This plate is one of the two long walls of a pallet shuttle's chassis: it holds the outer wheel bearings of its side and ties together two pairs of 15 mm cross walls, each pair already joined as a bay. Measured from its mid-length and up from the rail, four bearings of 52 x 15 mm sit at ±286.5 and ±408.5 mm, 50 mm up, and fix their axles sideways; the axles slide in from outside with a 47 mm bearing already on the inner end, the cross walls' middles are at ±159.5 and ±491.5 mm, and a 32 mm roller must pass through at ±347.5 mm, 45 mm up. A floor plate meets it at 9 mm and a top cover at 125 mm, the end panels are 1,194 mm apart, a bearing can press with 7.2 kN, and 400 plates are needed a year.

The bearings set the thickness. In 20 mm of S235, a 15 mm deep seat leaves a 5 mm shoulder to stop the outer ring, and the shoulder's 47.5 mm hole lets the axle's 47 mm bearing through. At 7.2 kN the seat bears 7,200 / (52 x 15) = 9.2 MPa, so mild steel is enough.

The outline is laser-cut, 1,192 x 116 mm, with 36 mm ports for the rollers. The seats are then bored from the dowel holes, so wheels and cross walls share one reference.

Eight M8 screws hold the walls, their heads sunk 9 mm. Each middle wall has one dowel in a reamed hole and one in an upright slot, which gives 0.5 mm each way. The end walls' dowels stand in slots along the plate: these set the height, but don't fight the length of a bay that is already joined.

The part in CadQuery (millimetres):

```python
"""Side plate, drawn flat: x = 0 is its mid-length, y is the height over the rail, and z runs from its inner face (0) to its outer face (20), where the bearings go in."""

import math
import cadquery as cq

LENGTH = 1200
HEIGHT = 128
SKIN = 3
SKIRT_LOW = 5
END = LENGTH / 2
TOP = HEIGHT - SKIN
END_SCREW_OFF = 5.5
END_SCREW_Z = (15, 118)
GRILLE_Z = 86
EYE_Z = 43
READER_X = 149
READER_Z = 36
READER_SCREWS = (76, 42)
PALLET_EYE_X = 409
BELLY_T = 4
FLOOR = SKIRT_LOW + BELLY_T
PLATE, SIDE_T, SHIM_T = 15, 20, 1  # the cross members are faced to thickness; shims are picked from 0.5 to 1.5
MID_X = 152
CROSS_X = 484
PANEL_X = END - SKIN
SIDE_END = PANEL_X - SHIM_T  # leaves a shim's room between each end of the plate and the end panel
SIDE_SCREW_Z = (32, 62)
SIDE_DOWEL_Z = (17, 73)
DOWEL_D, BOLT_SEAT = 6, (14, 9)  # the counterbore for M8
DOWEL_FLOAT = 0.5  # each way, in a slot
BELLY_SCREW_X = (-560, -230, 0, 230, 560)
WHEEL_D = 100
AXLE_Z, PAIR_X, PAIR_GAP = WHEEL_D / 2, 347.5, 122
NEAR_X, FAR_X = PAIR_X - PAIR_GAP / 2, PAIR_X + PAIR_GAP / 2
AXLE_X = (-FAR_X, -NEAR_X, NEAR_X, FAR_X)
BEARING_D = 52
BEARING_W = 15
SMALL_D = 47
SHOULDER_D = SMALL_D + 0.5
LEAD = 0.5
RETAINER_PCD = 63
ACCESS_D = 36
PORT_SCREWS = 56
STROKE = 40
LIFT_Z = 65
THROW = STROKE / 2
SHELF_SCREWS = 24
SHELF_SCREW_Z = 22
SOUNDER_SCREWS = 84
RADIO_X = 118
RADIO_SCREWS = 60
RAIL_END_X = -565
RAIL_END_Z = 45
RAIL_END_SCREWS = 30
LIGHT_X, LIGHT_Z, LIGHT_SCREWS = 545, 112, 70
PALLET_WAY_Z = 90
WAY_D = 16
WAY_X, WAY_Z = (62, 182, -530), 76  # at this height the cables pass under the walls that hang from the shuttle's lifting strips
SIDE_WAYS = [(WAY_X[0], EYE_Z), (WAY_X[0], WAY_Z), (WAY_X[1], READER_Z), (WAY_X[1], WAY_Z), (WAY_X[2], RAIL_END_Z), (-LIGHT_X, WAY_Z), (LIGHT_X, WAY_Z)]  # cable holes in a side plate
THREADS = {3: (0.5, 2.5, 3.4), 4: (0.7, 3.3, 4.5), 8: (1.25, 6.8, 9)}  # pitch, tap drill, clearance


def tapped(body, face, size, depth, at):
    """Cuts blind tapped holes into the body, from that workplane down."""
    pitch, core, _ = THREADS[size]
    r, drilled = core / 2, depth + 3 * pitch
    cutter = (
        cq.Workplane("XZ")
        .polyline([(0, 0), (size / 2, 0), (size / 2, -depth), (r, -depth), (r, -drilled), (0, -drilled - 0.6 * r)])
        .close()
        .revolve(360, (0, 0), (0, 1))
        .val()
    )
    return body.copyWorkplane(face).pushPoints(at).cutEach(lambda loc: cutter.moved(loc), True)


def grid(xs, ys):
    return [(x, y) for x in xs for y in ys]


def both(size):
    return -size, size


def ring(pcd, count, start=0, x=0, y=0):
    turns = [math.radians(start + 360 * k / count) for k in range(count)]
    return [(x + pcd / 2 * math.cos(t), y + pcd / 2 * math.sin(t)) for t in turns]


CROSS_MIDDLES = [s * (x + PLATE / 2) for s in (-1, 1) for x in (MID_X, CROSS_X)]
WHEEL_SEATS = [(x, AXLE_Z) for x in AXLE_X]
PORT_Z = LIFT_Z - THROW
SIDE_MIDDLE = SIDE_T / 2
DOWEL_SLOTS = [(x, z) for x in both(CROSS_X + PLATE / 2) for z in SIDE_DOWEL_Z]
MIDDLE_DOWEL_SLOTS = [(x, SIDE_DOWEL_Z[1]) for x in both(MID_X + PLATE / 2)]

outer = cq.Workplane("XY", origin=(0, 0, SIDE_T))
bottom_edge = cq.Workplane("XZ", origin=(0, FLOOR, SIDE_MIDDLE))
top_edge = cq.Workplane("ZX", origin=(0, TOP, SIDE_MIDDLE))

# blank, with the bearings' bores and a lead-in at their mouths
plate = (
    cq.Workplane("XY", origin=(0, (FLOOR + TOP) / 2, 0))
    .rect(2 * SIDE_END, TOP - FLOOR)
    .extrude(SIDE_T)
    .copyWorkplane(outer)
    .pushPoints(WHEEL_SEATS)
    .cboreHole(SHOULDER_D, BEARING_D, BEARING_W)
    .faces(">Z")
    .edges("%CIRCLE")
    .chamfer(LEAD)
)

# access ports
plate = plate.copyWorkplane(outer).pushPoints(grid(both(PAIR_X), [PORT_Z])).hole(ACCESS_D)

# slots as wide as a dowel, along x and along y
slot_length = 2 * DOWEL_FLOAT + DOWEL_D
plate = plate.copyWorkplane(outer).pushPoints(DOWEL_SLOTS).slot2D(slot_length, DOWEL_D).cutThruAll()
plate = plate.copyWorkplane(outer).pushPoints(MIDDLE_DOWEL_SLOTS).slot2D(slot_length, DOWEL_D, 90).cutThruAll()

# cross members
plate = plate.copyWorkplane(outer).pushPoints(grid(CROSS_MIDDLES, SIDE_SCREW_Z)).cboreHole(THREADS[8][2], *BOLT_SEAT)

# middle members' dowels
plate = plate.copyWorkplane(outer).pushPoints(grid(both(MID_X + PLATE / 2), SIDE_DOWEL_Z[:1])).hole(DOWEL_D)

# retainers
plate = tapped(plate, outer, 4, 10, [p for x in AXLE_X for p in ring(RETAINER_PCD, 4, 45, x, AXLE_Z)])

# sounder, radio and sensor bracket
plate = tapped(
    plate, outer, 4, 10,
    grid([*both(SOUNDER_SCREWS / 2), *[RADIO_X + x for x in both(RADIO_SCREWS / 2)]], [GRILLE_Z])
    + grid(both(SHELF_SCREWS / 2), [SHELF_SCREW_Z]),
)

# reader, lights, rail end sensor and port covers
plate = tapped(
    plate, outer, 3, 9,
    grid([READER_X + x for x in both(READER_SCREWS[0] / 2)], [READER_Z + z for z in both(READER_SCREWS[1] / 2)])
    + grid([x + u for x in both(LIGHT_X) for u in both(LIGHT_SCREWS / 2)], [LIGHT_Z])
    + grid([RAIL_END_X], [RAIL_END_Z + z for z in both(RAIL_END_SCREWS / 2)])
    + grid(both(PAIR_X), [PORT_Z + z for z in both(PORT_SCREWS / 2)]),
)

# cable ways
plate = plate.copyWorkplane(outer).pushPoints(SIDE_WAYS).hole(WAY_D)

# ways of the pallet sensors' cables, blind from the inner face
pallet_way = (
    cq.Workplane("XZ")
    .polyline([(0, 0), (WAY_D / 2, 0), (WAY_D / 2, 13), (0, 13 + 0.6 * WAY_D / 2)])
    .close()
    .revolve(360, (0, 0), (0, 1))
    .val()
)
plate = (
    plate.copyWorkplane(cq.Workplane("XY"))
    .pushPoints(grid(both(PALLET_EYE_X), [PALLET_WAY_Z]))
    .cutEach(lambda loc: pallet_way.moved(loc), True)
)

# belly
plate = tapped(plate, bottom_edge, 4, 11, [(x, 0) for x in BELLY_SCREW_X])

# end panel and skirt
for s in (-1, 1):
    end_face = cq.Workplane(cq.Plane(origin=(s * SIDE_END, 0, SIDE_MIDDLE), xDir=(0, 1, 0), normal=(s, 0, 0)))
    plate = tapped(plate, end_face, 3, 9, grid(END_SCREW_Z, both(END_SCREW_OFF)))

# pallet sensors, M8 fine, down into their cables' ways
plate = (
    plate.copyWorkplane(top_edge)
    .pushPoints([(0, x) for x in both(PALLET_EYE_X)])
    .hole(8, TOP - PALLET_WAY_Z - WAY_D / 4)
)

result = plate
```
